This part lags the left wall of a small oven that runs at up to 200 °C. The wall is flat steel, and a painted steel frame stands 34 mm outside it. Distances from the wall are taken cold: as the oven heats, the deck grows and carries the wall about 1.5 mm outward, toward the frame and all that is fixed to it. Heights count from the deck at the wall's foot, lengths from the front end of the space. A roof board's underside lies at height 206, and a rear seal begins at 312.5 mm.

Three things stand in the way. Screw heads along the foot reach height 5. A hinge bracket comes within 12 mm of the wall, from the front end back to 24.5 mm, between heights 44 and 156. An earth stud at 241.5 mm, 12 mm out from the wall and 12 mm high, has a cable that leads rearward and needs about 40 mm of free run. The part carries no load; 1,500 a year.

At 200 °C, with nothing to carry, ceramic fibre board does the job. It is routed from 20 mm stock and bonded to the wall. Dust from ordinary ceramic fibre can cause cancer when breathed in, so the board must be ordered in soluble alkaline-earth silicate fibre, and routed under extraction. Of the 34 mm available, that leaves 14 mm of air before the painted frame, or 12.5 mm when the oven is hot.

The board fills the length of 312.5 mm. It starts at height 6, 1 mm above the screw heads, and ends at 206 under the roof board.

For the hinge bracket, the outer face is cut back by 10 mm along the first 27.5 mm. The remaining 10 mm clears the bracket by 2 mm cold and about 0.5 mm hot, and the step lies 3 mm behind it. The rebate runs the full height, so the router makes it in straight passes.

A notch in the lower edge, from 225.5 to 287.5 mm and up to height 24, frees the earth stud and 46 mm of cable behind it. Its corners have a 5.5 mm radius, which a 10 mm cutter can follow.

The part in FreeCAD (millimetres):

```python
"""Left insulation. z counts from the deck, and y from the middle of the oven's bed: the front end of the space is at y = -175.5.
The oven's wall is at x = 20, and the board's outer face at x = 0."""

import FreeCAD as App
import Part
from FreeCAD import Vector

HALF = 290
FRAME_T = 2
PANEL_T = 1.5
FRONT_Y = 52
FRONT_BACK = FRONT_Y + FRAME_T
DOUBLER_X = (7, 27)
DOUBLER_EAR = 28
BED = Vector(-55, 235, 565)
HINGE_ROOM = Vector(DOUBLER_X[1] + 2 - HALF, FRONT_BACK + FRAME_T + DOUBLER_EAR + 3, 0) - BED  # corner of the notch that passes the upper hinge's bracket
OVEN_HALF, OVEN_FRONT, OVEN_REAR, OVEN_H, LINER_T, LAGGING = 195, -177, 140, 205, 1, 20
HINGE_REBATE = HINGE_ROOM.x + OVEN_HALF + LINER_T + LAGGING
LINER_EARTH_AT = (-208, 66)
GASKET_T = 3
ALL = (-1200, 1200)  # right through


def block(x, y, z):
    return Part.makeBox(x[1] - x[0], y[1] - y[0], z[1] - z[0], Vector(x[0], y[0], z[0]))


board = block((0, LAGGING), (OVEN_FRONT + PANEL_T, OVEN_REAR - GASKET_T), (6, OVEN_H + LINER_T))
hinge_notch = block((0, HINGE_REBATE), (OVEN_FRONT, HINGE_ROOM.y), ALL)
earth_notch = block(ALL, (LINER_EARTH_AT[1] - 16, LINER_EARTH_AT[1] + 46), (0, 24))
earth_notch = earth_notch.makeFillet(5.5, [e for e in earth_notch.Edges if e.BoundBox.XLength > 1])

result = board.cut(hinge_notch).cut(earth_notch).removeSplitter()
Part.show(result)
```
